- Datum: motor face z = 0, motor axis at (0, 0).
- Job: holds three gear shafts between an 80 mm square motor and a rack housing.
- Motor: 73 mm spigot, 2 mm high; M5 at (±33.2, ±33.2). The −y screws thread in here and stay as studs; the +y pair pass through.
- Bearing cover: 72.96 mm across, between z = 2.5 and 7.5; M3 screws at (±31, 0), 3 mm pin at radius 31, 210 degrees.
- Output shaft (0, −12): bearing 28 × 8 mm from z = 40, 440 N radially and 25 N toward the motor; 42.7 mm wheel, z = 26 to 36, its 20 mm hub reaching the bearing.
- First shaft (−13.1, 11.7): 8 mm bush. Second (9.3, 12.3): 10 mm bush, 300 N, and 37.2 mm wheel, z = 16 to 24. Flanges seat at z = 39.1.
- Rack housing: joint at z = 40, 3 mm pins at (±36, 0), 12 mm free above the joint.
- 6,000 yearly; grease inside.

One 73 mm bore takes both the motor's spigot and the bearing cover, so the motor and the countershafts' lower ends share a single location. Behind it the gear room is 70.6 mm across at its mouth. The 37.2 mm wheel reaches 34.0 mm from the motor axis and still clears the drafted wall by about 0.9 mm.

The case is die-cast in A380, which gives the room, cover posts and cored holes at once. Seats and faces are then machined from the two ends. The bearings would not fit in the thin roof, so bosses stand out on the far side, tied together by ribs. The main boss is 35 mm across and reaches 8 mm above the joint. A lip left under the bearing takes the thrust and lets the wheel's hub through.

The −y corners have 12 mm of M5 thread at the motor face and clearance above it. Pockets beside all four screws keep the corners from becoming thick lumps of metal.

The part in CadQuery (millimetres):

```python
"""Gear case."""

import math
import cadquery as cq

FRAME = 80
FRAME_R = 8
BOLT_CIRCLE = 94
BOLT_HOLE = 5.5
PILOT_D = 73
PILOT_DEPTH = 2.5
MOTOR_PINION_REACH = 14  # at the most; the pinions of such motors end 11 to 14 from the flange
BOLT_XY = BOLT_CIRCLE / 2 * math.cos(math.radians(45))
FRONT_BOLTS = [(-BOLT_XY, -BOLT_XY), (BOLT_XY, -BOLT_XY)]
REAR_BOLTS = [(-BOLT_XY, BOLT_XY), (BOLT_XY, BOLT_XY)]
STOCK = 0.5  # on faces that are machined
BORE_STOCK = 0.4  # at the mouth of a cored hole
OUTER_DRAFT = 0.8
INNER_DRAFT = 1.4
SHORT_DRAFT = 4  # bosses, pins and pockets up to 10 deep
PIN_DRAFT = 2.3  # pins and pockets up to 20 deep
RIB_DRAFT = 8  # ribs and pockets up to 5 deep
ROOT_R = 1.2
CORE_R = 2.5  # upright corners of rooms and pockets
LEAD_IN, SMALL_LEAD_IN = 0.4, 0.3
HELIX = 20  # the motor's shaft is the right-handed pinion of the first stage
MOTOR_TEETH = 10
FIRST_WHEEL = dict(module=0.6, teeth=45, shift=-0.4, face=8, backlash=0.05, helix=-HELIX)
FIRST_PINION = dict(module=0.7, teeth=12, shift=0.4, face=10, backlash=0.04)
SECOND_WHEEL = dict(module=0.7, teeth=52, shift=-0.4, face=8, backlash=0.05)
SECOND_PINION = dict(module=0.8, teeth=13, shift=0.3, face=12.5, backlash=0.04)
FINAL_WHEEL = dict(module=0.8, teeth=52, shift=-0.3, face=10, backlash=0.06)
RACK_PINION = dict(module=1.25, teeth=16, shift=0.2, face=16, backlash=0.08)


def pitch_r(gear):
    return gear["module"] * gear["teeth"] / 2 / math.cos(math.radians(gear.get("helix", 0)))


def polar(centre, radius, angle):
    return centre[0] + radius * math.cos(math.radians(angle)), centre[1] + radius * math.sin(math.radians(angle))


def bearing_to(a, b):
    return math.degrees(math.atan2(b[1] - a[1], b[0] - a[0]))


RACK_D = 20
RACK_MODULE = RACK_PINION["module"]
RACK_PITCH_LINE = RACK_D / 2 - RACK_MODULE  # from the bar's axis
RACK_Y = 7
SECOND_SHAFT_ANGLE = 69  # seen from the output shaft
MOTOR_CENTRES = pitch_r(FIRST_WHEEL) * (1 + MOTOR_TEETH / FIRST_WHEEL["teeth"])
FIRST_CENTRES = pitch_r(FIRST_PINION) + pitch_r(SECOND_WHEEL)
SECOND_CENTRES = pitch_r(SECOND_PINION) + pitch_r(FINAL_WHEEL)
OUTPUT_AT = (0, RACK_Y - RACK_PITCH_LINE - pitch_r(RACK_PINION) - RACK_PINION["shift"] * RACK_MODULE)
SECOND_AT = polar(OUTPUT_AT, SECOND_CENTRES, SECOND_SHAFT_ANGLE)
SECOND_OUT = math.hypot(*SECOND_AT)
SHAFT_SPREAD = math.degrees(math.acos((MOTOR_CENTRES**2 + SECOND_OUT**2 - FIRST_CENTRES**2) / (2 * MOTOR_CENTRES * SECOND_OUT)))
FIRST_AT = polar((0, 0), MOTOR_CENTRES, bearing_to((0, 0), SECOND_AT) + SHAFT_SPREAD)
COUNTERSHAFTS = [FIRST_AT, SECOND_AT]
MAIN_BEARING = (12, 28, 8, 17.1, 17.7)  # 6001
BEARING_GRIP = 0.01  # on each side of the main bearing, in its seat
BUSH_SEAT = 8
BUSH_SHANK = 4.5
BUSH_FLANGE = 1.5
BUSH_BOSS_D = 14
END_FLOAT = 0.4
PINION_BUSH_SEAT = 10
PINION_BUSH_SHANK = 6.5
PINION_BOSS_D = 16
PIN_PRESSED = 6
PIN_TIGHT = 2.98
PIN_DRILL = 2.8
JOINT_PINS = [(-36, 0), (36, 0)]
M3_DRILL = 2.5
M5_DRILL = 4.2
COVER_T = 5
COVER_SCREW_R = 31
COVER_SCREWS = [(-COVER_SCREW_R, 0), (COVER_SCREW_R, 0)]
COVER_PIN_ANGLE = 210
COVER_PIN = polar((0, 0), COVER_SCREW_R, COVER_PIN_ANGLE)
COVER_THREAD_DEPTH, COVER_DRILL_DEPTH = 7, 9
GEAR_GAP = 1
LEDGE_Z = PILOT_DEPTH + COVER_T
SECOND_WHEEL_Z = MOTOR_PINION_REACH + 2 * GEAR_GAP  # it passes over the end of the motor's pinion
SECOND_PINION_Z = SECOND_WHEEL_Z + SECOND_WHEEL["face"]
FINAL_WHEEL_Z = SECOND_PINION_Z + 2 * GEAR_GAP  # its retaining ring lies between
SECOND_COLLAR = 0.7
TOP_SHOULDER_Z = SECOND_PINION_Z + SECOND_PINION["face"] + SECOND_COLLAR
TOP_BUSH_Z = TOP_SHOULDER_Z + END_FLOAT + BUSH_FLANGE
TOP_SEATS = [(FIRST_AT, BUSH_SEAT, BUSH_SHANK), (SECOND_AT, PINION_BUSH_SEAT, PINION_BUSH_SHANK)]
FINAL_LENGTH = 14
MAIN_BEARING_Z = FINAL_WHEEL_Z + FINAL_LENGTH
MAIN_SEAT_D = MAIN_BEARING[1] - 2 * BEARING_GRIP  # M7, at its smallest
MAIN_BOSS_Z = MAIN_BEARING_Z + MAIN_BEARING[2]
CASE_H = 40
CASE_EDGE = 0.6
CASE_ROOM_D = 70.6
CASE_ROOF_Z = 37.5
CASE_FIELD_D = 64  # left as cast inside the joint face
CASE_BOSS_D = 7
MAIN_BOSS_D, CASE_RIB_H = 35, 2.5
CASE_LIP_D = 23
CASE_POCKET = [(37.2, 12.5), (37.2, 27.5), (29.3, 27.5)]  # two in each corner, from both ends
CASE_POCKET_R, CASE_POCKET_DEPTH = 2.2, 18
SPOT_D = 12.7
FRONT_CORE_DEPTH, FRONT_THREAD_DEPTH = 16, 12
NOTCH_X, NOTCH_W, NOTCH_H, NOTCH_DEPTH = 18.5, 5, 1.8, 2.5  # pry notches at the seam
RIB_W = 4


def rise(depth, angle):
    return depth * math.tan(math.radians(angle))


def turned(profile, at=(0, 0)):
    """A solid of revolution from (diameter, z) corners, about the upright through at."""
    return (
        cq.Workplane("XZ")
        .polyline([(d / 2, z) for d, z in profile])
        .close()
        .revolve(360, (0, 0, 0), (0, 1, 0))
        .translate((at[0], at[1], 0))
    )


def core_pin(d, z0, z1, draft, at=(0, 0)):
    """A round core, d across at z0, that tapers toward z1."""
    return turned([(0, z0), (d, z0), (d - 2 * rise(abs(z1 - z0), draft), z1), (0, z1)], at)


def boss(d, z0, z1, at):
    """A drafted boss, d across where it stands on z0, with a blend at its root."""
    foot = cq.Workplane("XY", origin=(0, 0, z0)).circle(d / 2 + ROOT_R).extrude(-STOCK)
    return (
        core_pin(d, z0, z1, SHORT_DRAFT)
        .union(foot)
        .edges("%CIRCLE")
        .filter(lambda e: abs(e.Center().z - z0) < 0.01 and e.radius() < d / 2 + 0.01)
        .fillet(ROOT_R / 2)
        .translate((at[0], at[1], 0))
    )


def blind_hole(steps, z, way, at=(0, 0), lead=LEAD_IN):
    """A drilled hole from the face at z, way 1 up or -1 down: (diameter, depth) steps, a lead-in and the drill's point."""
    first = steps[0][0]
    profile, depth = [(0, 0), (first + 2 * lead, 0)], lead
    for d, end in steps:
        profile += [(d, depth), (d, end)]
        depth = end
    profile.append((0, depth + rise(steps[-1][0] / 2, 31)))
    return turned([(d, z + way * h) for d, h in profile], at)


def through_hole(d, z0, z1, at=(0, 0), leads=(LEAD_IN, 0)):
    """A bore from z0 up to z1 with a lead-in at either end."""
    low = [(d + 2 * leads[0], z0)] if leads[0] else []
    high = [(d + 2 * leads[1], z1)] if leads[1] else []
    return turned([(0, z0), *low, (d, z0 + leads[0]), (d, z1 - leads[1]), *high, (0, z1)], at)


def corner_pockets(z0, z1):
    """The two pockets that flank one corner screw, open at z0."""
    outline = cq.Sketch().polygon([*CASE_POCKET, CASE_POCKET[0]]).vertices().fillet(CASE_POCKET_R)
    return (
        cq.Workplane("XY", origin=(0, 0, z0))
        .placeSketch(outline)
        .extrude(z1 - z0, taper=PIN_DRAFT)
        .faces(">Z" if z1 > z0 else "<Z")
        .edges()
        .fillet(ROOT_R / 2)
        .mirror((1, -1, 0), (0, 0, 0), union=True)
    )


def gear_room():
    """The gear room, with the three posts for the cover left standing."""
    sketch = cq.Sketch().circle(CASE_ROOM_D / 2)
    for at in [*COVER_SCREWS, COVER_PIN]:
        way = bearing_to((0, 0), at)
        sketch = sketch.push([polar(at, CASE_BOSS_D / 2, way)]).slot(CASE_BOSS_D, CASE_BOSS_D, way, mode="s").reset()
    outline = next(iter(sketch))
    corners = [v for v in outline.Vertices() if math.hypot(v.X, v.Y) > CASE_ROOM_D / 2 - 0.01]
    outline = outline.fillet2D(CORE_R, corners)
    room = cq.Solid.extrudeLinear(outline, cq.Vector(0, 0, CASE_ROOF_Z - LEDGE_Z + STOCK), INNER_DRAFT)
    return (
        cq.Workplane(obj=room)
        .translate((0, 0, LEDGE_Z - STOCK))
        .faces(">Z")
        .edges()
        .fillet(ROOT_R)
    )


def case_casting():
    """The gear case as it leaves the die, which parts at the motor face."""
    top = CASE_H + STOCK
    case = (
        cq.Workplane("XY", origin=(0, 0, -STOCK))
        .placeSketch(cq.Sketch().rect(FRAME, FRAME).vertices().fillet(FRAME_R))
        .extrude(top + STOCK, taper=OUTER_DRAFT)
        .faces(">Z")
        .edges()
        .chamfer(STOCK + CASE_EDGE)
    )
    # the three bearing bosses, tied together by ribs
    case = case.union(boss(MAIN_BOSS_D, top, MAIN_BOSS_Z, OUTPUT_AT))
    case = case.union(boss(BUSH_BOSS_D, top, TOP_BUSH_Z + BUSH_SHANK, FIRST_AT))
    case = case.union(boss(PINION_BOSS_D, top, TOP_BUSH_Z + PINION_BUSH_SHANK, SECOND_AT))
    for a, b, wide, high in ((SECOND_AT, OUTPUT_AT, PINION_BUSH_SEAT, TOP_BUSH_Z + PINION_BUSH_SHANK - top),
                             (FIRST_AT, OUTPUT_AT, RIB_W, CASE_RIB_H), (FIRST_AT, SECOND_AT, RIB_W, CASE_RIB_H)):
        along = cq.Plane((a[0], a[1], top), (b[0] - a[0], b[1] - a[1], 0), (0, 0, 1))
        case = case.union(
            cq.Workplane(along).rect(math.dist(a, b), wide, centered=(False, True)).extrude(high, taper=RIB_DRAFT)
        )
    notches = (
        cq.Workplane("XY", origin=(0, -FRAME / 2, top))
        .rarray(2 * NOTCH_X, 1, 2, 1)
        .placeSketch(cq.Sketch().rect(NOTCH_W, 2 * NOTCH_DEPTH).vertices().fillet(ROOT_R))
        .extrude(-NOTCH_H - STOCK, taper=RIB_DRAFT)
    )
    case = case.cut(notches)
    # the pilot, and the gear room with the three posts for the cover
    case = case.cut(core_pin(PILOT_D - BORE_STOCK, -STOCK, LEDGE_Z - STOCK, PIN_DRAFT))
    case = case.cut(gear_room())
    for z, way, holes in ((-STOCK, 1, REAR_BOLTS), (top, -1, FRONT_BOLTS + REAR_BOLTS)):
        pockets = corner_pockets(z, z + way * (CASE_POCKET_DEPTH + STOCK))
        for angle in (0, 90, 180, 270):
            case = case.cut(pockets.rotate((0, 0, 0), (0, 0, 1), angle))
        for at in holes:
            case = case.cut(core_pin(BOLT_HOLE - BORE_STOCK, z, z + way * CASE_POCKET_DEPTH, PIN_DRAFT, at))
    for at in FRONT_BOLTS:
        case = case.cut(core_pin(M5_DRILL - 0.1, -STOCK, FRONT_CORE_DEPTH, INNER_DRAFT, at))
    case = case.cut(core_pin(MAIN_BEARING[1] - BORE_STOCK, MAIN_BOSS_Z, MAIN_BEARING_Z + STOCK, PIN_DRAFT, OUTPUT_AT))
    case = case.cut(core_pin(CASE_LIP_D, CASE_ROOF_Z, MAIN_BEARING_Z + STOCK, RIB_DRAFT, OUTPUT_AT))
    for at, d, shank in TOP_SEATS:
        case = case.cut(core_pin(d - 2 * BORE_STOCK, TOP_BUSH_Z + shank, TOP_BUSH_Z + STOCK, SHORT_DRAFT, at))
    return case


case = case_casting()
case = case.cut(cq.Workplane("XY").rect(2 * FRAME, 2 * FRAME).extrude(-1))
case = case.cut(cq.Workplane("XY", origin=(0, 0, CASE_H)).circle(FRAME).circle(CASE_FIELD_D / 2).extrude(1))
case = case.cut(through_hole(PILOT_D, 0, LEDGE_Z))
case = case.cut(through_hole(MAIN_SEAT_D, MAIN_BEARING_Z, MAIN_BOSS_Z, OUTPUT_AT, (0, LEAD_IN)))
for at in COUNTERSHAFTS:
    case = case.cut(through_hole(SPOT_D, CASE_ROOF_Z, TOP_BUSH_Z, at, (0, 0)))
for at, d, shank in TOP_SEATS:
    case = case.cut(through_hole(d, TOP_BUSH_Z, TOP_BUSH_Z + shank, at))
for at in REAR_BOLTS:
    case = case.cut(through_hole(BOLT_HOLE, 0, CASE_H, at, (LEAD_IN, LEAD_IN)))
for at in FRONT_BOLTS:
    case = case.cut(blind_hole([(BOLT_HOLE, CASE_H - FRONT_THREAD_DEPTH)], CASE_H, -1, at))
    case = case.cut(through_hole(5, 0, FRONT_THREAD_DEPTH, at))
for at in COVER_SCREWS:
    case = case.cut(blind_hole([(3, COVER_THREAD_DEPTH), (M3_DRILL, COVER_DRILL_DEPTH)], LEDGE_Z, 1, at, SMALL_LEAD_IN))
pin_hole = [(PIN_TIGHT, PIN_PRESSED), (PIN_DRILL, PIN_PRESSED + 1)]
case = case.cut(blind_hole(pin_hole, LEDGE_Z, 1, COVER_PIN, SMALL_LEAD_IN))
for at in JOINT_PINS:
    case = case.cut(blind_hole(pin_hole, CASE_H, -1, at, SMALL_LEAD_IN))

result = case
```
